A hand lever turns this shaft, and the shaft turns a finger inside a 30 mm wide housing. From the housing's right face inward there is a Ø12 mm bore for 10 mm, a 10 mm gap with the 9.2 mm thick finger, which has a 9 mm square hole, and a Ø8 mm bore for 10 mm, with a DIN 6799 clip of size 6 beyond. Outside, a Ø8 mm rod is pressed in; its axis crosses the shaft's 9.5 mm from the shoulder, it leans 14° outward and its end lies 5 mm past the shaft's axis. With the rod upright, the finger points 25.8° above level. The worst pull gives 14.3 N m; 1,000 shafts a year, touched by damp hands.

The shaft must go in from the right, through the finger already in the gap, so the diameters fall along the shaft: 11.95 mm in the first bore, a square for the finger, then 7.95 mm. The finger slips over the tail and onto the square with 0.05 mm of play, with no pin to drill. The square is 8.95 mm across, turned by 25.8° to set the finger's angle, and has a 1.7 mm lead-in. At 14.3 N m it sees 14,300 / (0.208 × 8.95³) = 96 MPa, which free-cutting steel carries.

The hub is Ø18 mm at the housing, where it serves as the shoulder, and tapers to 13 mm at its end, 17.5 mm out. The rod's socket is 0.02 mm under size for the press fit and runs past the axis, so the rod is held on both sides of it. The clip's groove ends 31.15 mm from the shoulder, which with the 0.7 mm clip leaves 31.15 - 0.7 - 30 = 0.45 mm of end play. Chrome protects the visible hub.

CAD program (build123d, mm):

```python
"""Lever shaft. The origin is on its axis at the hub's shoulder; +Z points out of the housing, and +Y is up when the rod is upright."""

from math import asin, degrees
from build123d import *

LOW = Align.CENTER, Align.CENTER, Align.MIN
HIGH = Align.CENTER, Align.CENTER, Align.MAX
EDGE = 0.5  # usual chamfer
PRESS = 0.02
ARM_W = 30
LIFT = 17
FINGER_R = 19.5
SQUARE = 9
FINGER_UP = degrees(asin(LIFT / 2 / FINGER_R))
HUB_D, HUB_END_D, HUB_L, HUB_ROOT = 18, 13, 17.5, 3.5
SHAFT_BORE, TAIL_BORE, SHAFT_PLAY, JOURNAL_L, SHAFT_STEP, END_PLAY = 12, 8, 0.05, 10, 19.5, 0.2
SHAFT_D, TAIL_D, SHAFT_L = SHAFT_BORE - SHAFT_PLAY, TAIL_BORE - SHAFT_PLAY, ARM_W + 2 * END_PLAY
SHAFT_SQUARE, SQUARE_LEAD = SQUARE - SHAFT_PLAY, 1.7
CLIP_BORE = 6
CLIP_GROOVE_W = 0.75
TAIL_END = 2.5
ROD_D = 8
ROD_AT = 9.5
ROD_SPLAY = 14
ROD_SINK = 5
ROD_PLACE = Pos(0, 0, ROD_AT) * Rot(ROD_SPLAY - 90, 0, 0) * Pos(0, 0, -ROD_SINK)  # the floor of the rod's socket in the hub

with BuildPart() as shaft:
    Cylinder(HUB_D / 2, HUB_ROOT, align=LOW)
    with Locations((0, 0, HUB_ROOT)):
        Cone(HUB_D / 2, HUB_END_D / 2, HUB_L - HUB_ROOT, align=LOW)
    chamfer(shaft.edges().group_by(Axis.Z)[-1], EDGE)
    for d, length, lead in ((SHAFT_D, SHAFT_STEP, SQUARE_LEAD), (TAIL_D, SHAFT_L + TAIL_END, EDGE)):
        Cylinder(d / 2, length, align=HIGH)
        chamfer(shaft.edges().group_by(Axis.Z)[0], lead)
    with BuildSketch(Plane.XY.offset(-JOURNAL_L)):
        Circle(SHAFT_D)
        Rectangle(SHAFT_SQUARE, SHAFT_SQUARE, rotation=-FINGER_UP, mode=Mode.SUBTRACT)
    extrude(amount=JOURNAL_L - SHAFT_STEP, mode=Mode.SUBTRACT)
    with BuildSketch(Plane.XY.offset(-SHAFT_L)):
        Circle(TAIL_D)
        Circle(CLIP_BORE / 2, mode=Mode.SUBTRACT)
    extrude(amount=-CLIP_GROOVE_W, mode=Mode.SUBTRACT)
    with Locations(ROD_PLACE):
        Cylinder((ROD_D - PRESS) / 2, HUB_D, align=LOW, mode=Mode.SUBTRACT)

result = shaft.part
```
